A touch bar runs across the front of a moving gantry and another across the rear. When either meets a person it must give way and open a switch. Each bar stands on two of these arms.

Along the gantry's flange, from the centre of a rubber mount:
- Mount: 20 mm across, 25 mm high, M6 stud. The arm rocks on it by 20 degrees toward the flange.
- M6 screw at 36 mm, whose head holds the arm out at rest.
- Switch plunger at 54 mm; stop head, 4.4 mm high, at 86 mm, on which the arm must end up lying flat.
- Bar: 25.4 mm steel tube, whose end meets the arm about 94 mm up. At rest its axis leans 20 degrees from the flange's normal, toward the mount. It reaches out 95 mm at most.
- Load: 50 N opens the switch. After an overrun, 470 N an arm with the blow in the middle. The front bar is struck along the axis that its ends have at rest.
- 1,200 a year.

The arm must stand off the flange at rest and lie flat on its stop after swinging 20 degrees. So its upper part is bent out by just that angle, and the tube stands square on it. One bend in 5 mm mild steel does it. The arm is laser-cut, welded to its bar, and powder-coated yellow afterwards.

It is 40 mm wide, which leaves 7 mm for the weld on each side of the tube. A 4.5 mm hole under the tube vents the weld. The mount's stud goes through a 6.6 mm hole. The rest screw has a slot, 10 mm between centres, because the arm slides along the screw as it tilts.

On the stop, the worst moment is 470 x (95 sin 20° + 12 cos 20°) = 20.6 N m, or about 123 MPa. A blow at one end of the bar can nearly double that and reach the yield point. The arm may then bend and need replacing.

CAD program (build123d, mm):

```python
"""Stop arm."""

import math
from functools import cache
from build123d import *

THIN, LIGHT, HEAVY, PLATE = 2, 3, 5, 6
BEND_R = {THIN: 2, LIGHT: 3, HEAVY: 5, PLATE: 8}
CLEAR = {3: 3.4, 4: 4.5, 5: 5.5, 6: 6.6, 8: 9, 10: 11, 12: 13}
END_LEAN = 20
ARM_W = 40
ARM_FLAT = 72
ARM_RISE = 58
ARM_PIVOT = 14
ARM_REST = 50
ARM_TUBE = 40
ARM_SLOT = 10


def folded(plane, t, *points):
    """The section of a bent sheet. The points are the corners of one face, with the metal on their left."""
    face = [Vector(p) for p in points]
    ways = [(b - a).normalized() for a, b in zip(face, face[1:])]
    lefts = [Vector(-w.Y, w.X) for w in ways]
    other = [p + (m + n) * (t / (1 + m.dot(n))) for p, m, n in zip(face, [lefts[0], *lefts], [*lefts, lefts[-1]])]
    with BuildSketch(plane) as sketch:
        Polygon(*face, *reversed(other), align=None)
        for p, q, before, after in zip(face[1:], other[1:], ways, ways[1:]):
            inner, outer = (q, p) if before.cross(after).Z > 0 else (p, q)
            fillet(sketch.vertices().sort_by_distance(inner)[0], BEND_R[t])
            fillet(sketch.vertices().sort_by_distance(outer)[0], BEND_R[t] + t)
    return sketch.sketch


ARM_KNEE = Pos(0, ARM_FLAT) * Rot(END_LEAN, 0, 0)


@cache
def make_stop_arm():
    """It hinges on a rubber bobbin, and the bar's weight holds it out against the head of a screw in its slot.

    Some 15 to 50 N a side open its switch. It then swings on to 20 degrees, where it lies flat on its stop: 36 further at the front bar, 28 at the rear one.

    The origin is the middle of its lower edge, on the face toward the flange. The bobbin's centre is at y = 14, and z points away from the flange.
    """
    lean = math.radians(END_LEAN)
    with BuildPart() as part:
        extrude(folded(Plane.YZ, HEAVY, (0, 0), (ARM_FLAT, 0), (ARM_FLAT + ARM_RISE * math.cos(lean), ARM_RISE * math.sin(lean))), ARM_W / 2, both=True)
        with BuildSketch():
            with Locations((0, ARM_PIVOT)):
                Circle(CLEAR[6] / 2)
            with Locations((0, ARM_REST)):
                SlotCenterToCenter(ARM_SLOT, CLEAR[6], rotation=90)
        extrude(amount=HEAVY, mode=Mode.SUBTRACT)
        with Locations(ARM_KNEE * Pos(0, ARM_TUBE)):  # vents the weld
            Hole(2.25, HEAVY)
    return part.part


result = make_stop_arm()
```
